The tail of a self-driving vehicle needs a cover over its battery door. Staff pull it off by hand, without tools, to reach the battery. 40 a year.

Datum: the vehicle's centre at floor level.
- The flank covers are flat, 250 mm either side, and end 224 mm behind the centre.
- The skirt below ends 114 mm above the floor. It has 60 mm corners and a tail bowed to a radius of about 348 mm, which reaches 349.5 mm.
- Above, the cover must end by 385 mm, where the cabinet's panels begin. The deck there reaches 312 mm back.
- The steel battery door stands at 277 mm. A separate frame with magnets, glued inside the cover, holds on it.

The vehicle turns on the spot, so nothing may pass a 350 mm radius. Expect knocks from trolleys and shoes. The look should run on from the skirt.

This is a large, curved shell in small numbers that gets knocked. Vacuum-formed PC-ABS suits it: tough, and it needs only one simple form. The wall is 3 mm.

The shell runs from 116 to 383 mm in height, leaving a 2 mm gap over the skirt, and its front edges stop at 226 mm, 2 mm behind the flank covers. It repeats the skirt's 60 mm corners and bow. From 213 mm up the tail leans in, from 349.5 mm to about 317 at the top, where the inside still clears the deck.

The edges lie 8 mm past the start of the corner curve, so even there the wall slopes by asin(8/60), about 8°. The shell therefore comes off a form straight along the vehicle.

It has no holes, as the glued frame does the holding.

The gaps round the cover are only a few millimetres, too narrow for fingers, so with a plain edge staff couldn't pull it off its magnets. The middle of its lower edge therefore has a notch 100 mm wide and 25 mm high, so that four fingers reach behind the wall. The notch's corners are rounded to 10 mm, as a sharp corner could crack under knocks, and its edges are sanded smooth after trimming.

The model, in FreeCAD:

```python
"""Door skin."""

import math
import FreeCAD as App
import Part
from FreeCAD import Vector

NOSE = 349.5
HALF_W = 250
BASE_H = 383
CORNER_R = 60
CORNER_Y = 218
SLOT_Z = (175, 213)
SKIN_T = 3
SKIN_SEAM = 226
REAR_SEAM_Z = 114
GRIP = (100, 25, 10)  # notch for four fingers: width, height, corner radius
NOSE_ROWS = ((200, NOSE), (SLOT_Z[1], NOSE), (255, 347), (298, 340), (340, 330), (395, 313))  # height, reach of the nose
TAIL_ROWS = ((104, NOSE - 1), (160, NOSE - 0.2), *NOSE_ROWS[1:])


def sin(degrees):
    return math.sin(math.radians(degrees))


def cos(degrees):
    return math.cos(math.radians(degrees))


def both(size, middle=0):
    return (middle - size / 2, middle + size / 2)


def plan(nose, inset, z):
    """The outline from above: flat flanks, round corners, bowed nose and tail."""
    x, rise = HALF_W - CORNER_R, nose - CORNER_R - CORNER_Y
    bow = 2 * math.degrees(math.atan(rise / x))
    r = CORNER_R - inset

    def corner(end, side, a):
        return Vector(side * (x + r * sin(a)), end * (CORNER_Y + r * cos(a)), z)

    edges = []
    for end in (1, -1):
        side = -end
        edges += [
            Part.Arc(corner(end, end, bow), Vector(0, end * (nose - inset), z), corner(end, side, bow)).toShape(),
            Part.Arc(corner(end, side, bow), corner(end, side, 45 + bow / 2), corner(end, side, 90)).toShape(),
            Part.LineSegment(corner(end, side, 90), corner(-end, side, 90)).toShape(),
            Part.Arc(corner(-end, side, 90), corner(-end, side, 45 + bow / 2), corner(-end, side, bow)).toShape(),
        ]
    return Part.Wire(edges)


def block(xs, ys, zs):
    """A box between limits."""
    return Part.makeBox(xs[1] - xs[0], ys[1] - ys[0], zs[1] - zs[0], Vector(xs[0], ys[0], zs[0]))


def cowl_body(rows, wall):
    # solid, not ruled, not closed, degree up to 8
    return Part.makeLoft([plan(nose, wall, z) for z, nose in rows], True, False, False, 8)


skin = cowl_body(TAIL_ROWS, 0).common(block(both(600), (-400, -SKIN_SEAM), (REAR_SEAM_Z + 2, BASE_H)))
skin = skin.cut(cowl_body(TAIL_ROWS, SKIN_T))

# the grip, half of it below the edge; sanded smooth after trimming
grip = block(both(GRIP[0]), (-400, -300), both(2 * GRIP[1], REAR_SEAM_Z + 2))
grip = grip.makeFillet(GRIP[2], [e for e in grip.Edges if e.BoundBox.YLength > 50])

result = skin.cut(grip)
Part.show(result)
```
